- Purpose: drive a ferrule onto a 6 mm oil tube that passes through the nut.
- Measure from the port's face, inwards. Port: M10x1 tapped 7.75 deep, the last 2 mm incomplete, then a Ø9 hole.
- Ferrule: outer end 5.13 deep, tip Ø6.5, 30° taper (half angle) to Ø8.
- The cone that drives it must start at 6.0, with a Ø7.5 mouth, when the nut is finger-tight.
- From there the nut has to advance at least 1.25 mm.
- Tightening torque is 7 N m, about 3,500 N of thrust.
- The tube's axis is 8.5 mm above a machine wall, and a spanner must turn there.
- Volume: 40,000 a year.

The nut's thread mustn't jam in the tap's incomplete turns before the ferrule is tight. So the tip is a plain nose, Ø8.7 and 1.5 mm long, that passes through them. Full thread starts 2.15 mm behind the tip, which gives 1.9 mm of travel against the 1.25 needed.

In the nose a 60° cone with a Ø7.5 mouth meets the ferrule. The bore is Ø6.1, a sliding fit on the tube.

The nut is turned from 10 mm hexagon brass bar, whose flats match the thread's outside diameter, so little is cut away. Its corners, 11.5 mm across, stay well clear of the wall. Behind the thread a Ø8.7 neck, 3 mm long, gives the threading tool its run-out. The thrust passes through the nose: 3,500 N on 30.2 mm² behind its cone, or 116 MPa.

At 16 mm overall, the 4 mm head stands 6 mm off the port's face when finger-tight, so it never bottoms.

The part in CadQuery (millimetres):

```python
"""Main nut, its tip at z = 0 and its head up. Finger-tight, the tip lies 6.0 deep in the port, and z points out of it."""

from math import cos, radians, tan
import cadquery as cq

EDGE = 0.2
LEAD_IN = 30  # half angle of the cone that drives the ferrule
MAIN = dict(tube=6, thread=10, flats=10, head=4, neck=3, length=16)
TUBE_PLAY = 0.1
CONE_MOUTH = 1.5
NUT_NECK_UNDER = 1.3  # under the thread's diameter
NUT_NOSE = 1.5  # plain, so that it passes the port's incomplete turns
HEX_CHAMFER = 30


def turned(outline):
    """The solid of an outline of (diameter, z), turned about z."""
    return (
        cq.Workplane("XZ")
        .polyline([(d / 2, z) for d, z in outline])
        .close()
        .revolve(360, (0, 0), (0, 1))
    )


def hexagon(flats, bottom, top):
    """A hexagon whose corners are chamfered at both ends."""
    over = 1.2 * flats
    face = flats - EDGE
    drop = (over - face) / 2 * tan(radians(HEX_CHAMFER))
    envelope = turned([(0, bottom), (face, bottom), (over, bottom + drop), (over, top - drop), (face, top), (0, top)])
    return (
        cq.Workplane("XY")
        .workplane(offset=bottom)
        .polygon(6, flats / cos(radians(30)))
        .extrude(top - bottom)
        .intersect(envelope)
    )


thread, tube, top = MAIN["thread"], MAIN["tube"], MAIN["length"]
neck_d, head = thread - NUT_NECK_UNDER, top - MAIN["head"]
neck, rise = head - MAIN["neck"], NUT_NECK_UNDER / 2

nut = (
    turned([(0, 0), (neck_d, 0), (neck_d, NUT_NOSE), (thread, NUT_NOSE + rise), (thread, neck - rise), (neck_d, neck), (neck_d, head), (0, head)])
    .union(hexagon(MAIN["flats"], head, top))
    .faces("<Z")
    .workplane(origin=(0, 0, 0))
    .cskHole(tube + TUBE_PLAY, tube + CONE_MOUTH, 2 * LEAD_IN)
)

result = nut
```
